- Purpose: outer half of the bobbin that keeps a 200 V motor coil off its steel tooth and off the yoke.
- Datum: the yoke's flat, 30.8 mm wide, across the tooth's end.
- Tooth: 14 mm wide, 100 mm long, passing through the part.
- Coil: opening 16.8 mm wide with round ends on 100 mm centres; outside 126.8 x 26.8 mm. Its top is held about 1.4 mm from the datum.
- The bobbin's inner half comes to meet it: shoulder at 10.65 mm from the datum, with a lip 1 mm long and 15.26 mm wide that has to overlap.
- A wiring board must be held 2.5 mm off the coil's end.
- The yoke is dropped on at 180 °C; later everything is potted.
- Quantity: 36,000 a year.

A hot yoke, thin walls and 36,000 pieces a year point to moulded PPS with 40 % glass: it stays stiff at 180 °C and fills walls of about 1 mm.

The cheek is 0.9 thick and 131.8 x 30.2 mm. It overhangs the coil by 1.7 at the sides, so the way from copper round its edge to the yoke is 1.7 + 0.9 + 0.3 = 2.9 mm. At the ends it overhangs by 2.5, and there it holds the wiring board off.

The barrel is 16.5 wide at the cheek and 10.35 high with it. Its last millimetre is cut back inside to 15.36, which takes the other half's lip with 0.1 to spare, so no straight gap leads from coil to tooth. The round ends are hollow behind a thin web, to keep the walls even. Draft is 0.55° inside and out, since more would cost copper room.

The model, in OpenSCAD:

```openscad
// Insulator cap. The outer half: its cheek overhangs the coil toward the yoke, and its barrel laps over the inner half's.
//
// z = 0 is the cheek's outer face, 0.3 short of the yoke's flat, and +z points away from the yoke, toward the inner half.

$fn = 96;
EPS = 0.01;

STACK_L = 100;
SHOE_R = 51.5;
TOOTH_W = 14;
YOKE_R = 71.5;
BOBBIN_WALL = 1.1;
BOBBIN_CHEEK = 0.9;
BOBBIN_W = 27.2;
BOBBIN_DRAFT = 0.55;
CAP_W = 30.2;  // from copper to iron it is 2.9 round the cap's cheek and 2.4 through the lap, all in resin
LAP = 1;
LAP_PLAY = 0.05;
BOBBIN_PLAY = 0.15;  // to tooth and coil
STACK_PLAY = 0.5;  // to each end of the stack
YOKE_PLAY = 0.3;  // to the yoke
BOBBIN_H = YOKE_R - SHOE_R - YOKE_PLAY;
WIRE_W = 5;
COIL_R = TOOTH_W / 2 + 2 * BOBBIN_PLAY + BOBBIN_WALL + WIRE_W / 2;
COIL_W = 2 * COIL_R + WIRE_W;
END_GAP = 2.5;  // the cheeks hold the wiring board so far off the end turns
BOBBIN_L = STACK_L + COIL_W + 2 * END_GAP;

function lean(depth, angle) = depth * tan(angle);

BARREL_W = 2 * (COIL_R - BOBBIN_PLAY) - WIRE_W;
LAP_Z = (BOBBIN_H - LAP) / 2;
HALF_H = (BOBBIN_H + LAP) / 2;
LAP_W = TOOTH_W + 2 * BOBBIN_PLAY + BOBBIN_WALL - lean(LAP_Z, BOBBIN_DRAFT);  // the middle of the barrel's wall at the lap

HOLLOW_R = 1;
CHAMFER = 0.3;

play = BOBBIN_PLAY + lean(HALF_H, BOBBIN_DRAFT);
end = STACK_PLAY + lean(HALF_H, BOBBIN_DRAFT);

module cheek(width) {
    r = width / 2 - 3;
    offset(r = r)
        square([BOBBIN_L - 2 * r, width - 2 * r], center = true);
}

// A slot along the stack, with end radii r1 at the bottom and r2 at the top.
module slot(h, r1, r2) {
    hull()
        for (x = [-STACK_L / 2, STACK_L / 2])
            translate([x, 0, 0])
                cylinder(h = h, r1 = r1, r2 = r2);
}

// A rectangular cutter of the given size at z = 0, narrowing upward.
module tapered_pocket(length, width, h, angle) {
    grow = 2 * lean(EPS, angle);
    shrink = 2 * lean(h + EPS, angle);
    low = [length + grow, width + grow];
    translate([0, 0, -EPS])
        linear_extrude(height = h + 2 * EPS,
                       scale = [(length - shrink) / low[0], (width - shrink) / low[1]])
            square(low, center = true);
}

// The hollow in the barrel's round end, beyond the wall at the end of the stack.
module end_outline(inset) {
    offset(r = HOLLOW_R - inset)
        offset(delta = -HOLLOW_R)
            difference() {
                translate([STACK_L / 2, 0])
                    circle(r = TOOTH_W / 2 + BOBBIN_PLAY);
                square([STACK_L + 2 * (end + BOBBIN_CHEEK), BOBBIN_W], center = true);
            }
}

module end_hollow() {
    hull() {
        translate([0, 0, -EPS])
            linear_extrude(height = EPS)
                end_outline(0);
        translate([0, 0, HALF_H])
            linear_extrude(height = EPS)
                end_outline(lean(HALF_H + EPS, BOBBIN_DRAFT));
    }
}

// A cheek of that width and half the barrel, up to the end of the lap; x runs along the stack.
module bobbin_half(width) {
    length = STACK_L + 2 * end;
    tooth = TOOTH_W + 2 * play;
    difference() {
        union() {
            linear_extrude(height = BOBBIN_CHEEK)
                cheek(width);
            slot(HALF_H,
                 BARREL_W / 2 + lean(BOBBIN_CHEEK, BOBBIN_DRAFT),
                 BARREL_W / 2 - lean(HALF_H - BOBBIN_CHEEK, BOBBIN_DRAFT));
        }
        for (side = [0, 1])
            mirror([side, 0, 0])
                end_hollow();
        tapered_pocket(length, tooth, HALF_H, BOBBIN_DRAFT);
        tapered_pocket(length + 2 * CHAMFER, tooth + 2 * CHAMFER, 2 * CHAMFER, 45 + BOBBIN_DRAFT / 2);
    }
}

difference() {
    bobbin_half(CAP_W);
    translate([0, 0, LAP_Z])
        slot(LAP + EPS, (LAP_W + LAP_PLAY) / 2, (LAP_W + LAP_PLAY) / 2);
}
```
